- Turns a gear's rotation into the stroke of a pipette's piston, and must hold the piston without power.
- Datum: the face of the bearing pair toward the drive nut. Sizes in mm.
- Toward the gear:
  - two ball bearings, inner rings 4 bore and 5.6 outside, touching each other, from 0 to 8;
  - an acetal gear wheel, bore 3.44, from 8 to 14.6;
  - a washer and an M3 lock nut, to 19.1. The nut clamps wheel and rings together.
- Toward the syringe: a brass nut, M4 × 0.7 and 7 long. It travels between 4 and 64.3 and needs at least 6.5 mm of thread throughout. Behind it the screw runs in a channel 4.6 wide.
- Load: 45 N of push or pull at the motor's current limit, with 19 N mm of torque. Thread friction 0.15.
- Greased, inside a housing, 15 to 40 °C.
- 8,000 a year.

Thrust acts both ways, so the screw needs a firm shoulder on one side of its bearings and a nut on the other. The shoulder is a collar, 5.5 mm across, which bears on the inner ring only. Cold heading forms it from stainless 304 wire, the M4 thread is rolled, and the gear end is then turned true to it.

- **Holding:** M4 × 0.7 has a lead angle of 3.6°. Friction of 0.15 gives 9.8°, so the thread locks itself.
- **Run-out:** 3.55 mm, about the thread's pitch diameter. Thread starts 2.6 mm from the bearing, before the nut's highest place at 4 mm.
- **Buckling:** on a 3.14 mm core, free at the end, π² × 193,000 × 4.8 / (4 × 64²) = 558 N, against 45 N.
- **Wheel seat:** 3.5 mm, knurled. The 4 mm journal starts 0.4 mm inside the bearing, so the wheel clamps on the ring and not on the step.
- **Relief behind the M3 thread:** 2.3 mm, the thinnest place. 45 N / 4.15 mm² = 11 N/mm², plus the nut's clamping.

The model, in CadQuery:

```python
"""Lead screw. M3 end and its relief, knurled wheel seat, journal, collar, run-out, and M4 x 0.7.
Z runs from the M3 end toward the syringe; the datum, where the collar meets the bearings, lies at Z = 20. Places in x are Z + 23."""

import cadquery as cq

LEAD_D = 4
LEAD_X = 23
LEAD_END = 107.3
GEAR_X = 28.4
WHEEL_SEAT = 3.5
BLOCK_X = 36
BEARING_W = 4
BEARING_LIP = 1
COLLAR_X = BLOCK_X - BEARING_LIP + 2 * BEARING_W  # the bearings stand ring to ring, so the nut clamps nothing through their balls
LEAD_STEPS = [(3, GEAR_X + 0.4), (2.3, GEAR_X + 1.8), (WHEEL_SEAT, BLOCK_X - BEARING_LIP + 0.4), (LEAD_D, COLLAR_X),  # diameter, to x
              (5.5, COLLAR_X + 1.4), (3.55, COLLAR_X + 2.6), (LEAD_D, LEAD_END)]

profile = [(0, 0)]
start = LEAD_X
for d, end in LEAD_STEPS:
    profile += [(d / 2, start - LEAD_X), (d / 2, end - LEAD_X)]
    start = end
profile.append((0, LEAD_END - LEAD_X))

screw = (
    cq.Workplane("XZ")
    .polyline(profile)
    .close()
    .revolve(360, (0, 0), (0, 1))
    .faces("<Z or >Z")
    .edges()
    .chamfer(0.3)
)

result = screw
```
